Behind a control box on a lifting mast, the mast's head comes down close to the box. The box's back panel has to make way for it and carry the electronics.

Measured forward and up from the panel's lower rear edge, and sideways from the middle:

- Mast head, lowered: its lower corner is 5 mm forward at 400 mm up, its front 80 mm forward from 457 mm up. Keep at least 15 mm away.
- Side walls: 622 mm apart. Floor joins at 0 mm up; roof's underside joins 100 mm forward at 503 mm up.
- Equipment tray, about 4 kg, 364 mm wide: M4 screws 173 mm out, at 115 and 285 mm up.
- Cables pass in four grommets for 22 mm holes: 195 mm out, at 175 and 255 mm up.
- 200 a year.

I want as much depth in the box as the mast head allows, so only the top steps forward. The panel rises straight to 335 mm, slopes forward by 100 mm over the next 82, and goes straight up to the roof. That leaves 20 mm in front of the head and about 47 mm at its lower corner.

Two bends of about 51 degrees, one each way, make this shape from a single sheet, with no seam in the step. The bends also stiffen a panel 622 mm wide, so 2 mm of DC01 is enough for a 4 kg tray.

The straight lower part holds everything that's screwed on: four 4.5 mm holes for the tray, and four 22 mm cable holes just outside its edges. All are laser cut in the flat, clear of the bends. The box is powder coated after welding.

The part in CadQuery (millimetres):

```python
"""Box back. Forward is -x and up is +z; the panel's lower rear edge is at x = -305, z = 1545, and its middle at y = 0."""

import math
import cadquery as cq

SIDES = (-1, 1)
BULKHEAD = -305
HARNESS_Y = 195
BOX_LOW = 1545
BOX_TOP = 2050
BOX_Y = 313
BOX_T = 2
NOTCH = (-405, 1962)
NOTCH_LOW = 1880
GROMMET_Z = (1720, 1800)
GROMMET_SPOTS = [(s * HARNESS_Y, z) for s in SIDES for z in GROMMET_Z]
TRAY = ((0, 1745), (364, 250))

BOX_BACK_LINE = [(BULKHEAD, BOX_LOW), (BULKHEAD, NOTCH_LOW), NOTCH, (NOTCH[0], BOX_TOP - BOX_T)]

# Both bends turn by the same angle, so their front corners drop equally.
BEND = math.atan2(BULKHEAD - NOTCH[0], NOTCH[1] - NOTCH_LOW)
DROP = BOX_T * math.tan(BEND / 2)
FRONT_LINE = [(x - BOX_T, z - drop) for (x, z), drop in zip(BOX_BACK_LINE, (0, DROP, DROP, 0))]

back = (
    cq.Workplane("XZ")
    .polyline(BOX_BACK_LINE + FRONT_LINE[::-1])
    .close()
    .extrude(BOX_Y - BOX_T, both=True)
)

# Bend radii, rear and front of each bend
for (x, z), radius in (
    (BOX_BACK_LINE[1], 4),
    (FRONT_LINE[1], 4 - BOX_T),
    (BOX_BACK_LINE[2], 2),
    (FRONT_LINE[2], 2 + BOX_T),
):
    back = back.edges(cq.selectors.NearestToPointSelector((x, 0, z))).fillet(radius)

back = (
    back.copyWorkplane(cq.Workplane("YZ", origin=(BULKHEAD, *TRAY[0])))
    .rarray(TRAY[1][0] - 18, TRAY[1][1] - 80, 2, 2)
    .hole(4.5)
    .copyWorkplane(cq.Workplane("YZ", origin=(BULKHEAD, 0, 0)))
    .pushPoints(GROMMET_SPOTS)
    .hole(22)
)

result = back
```
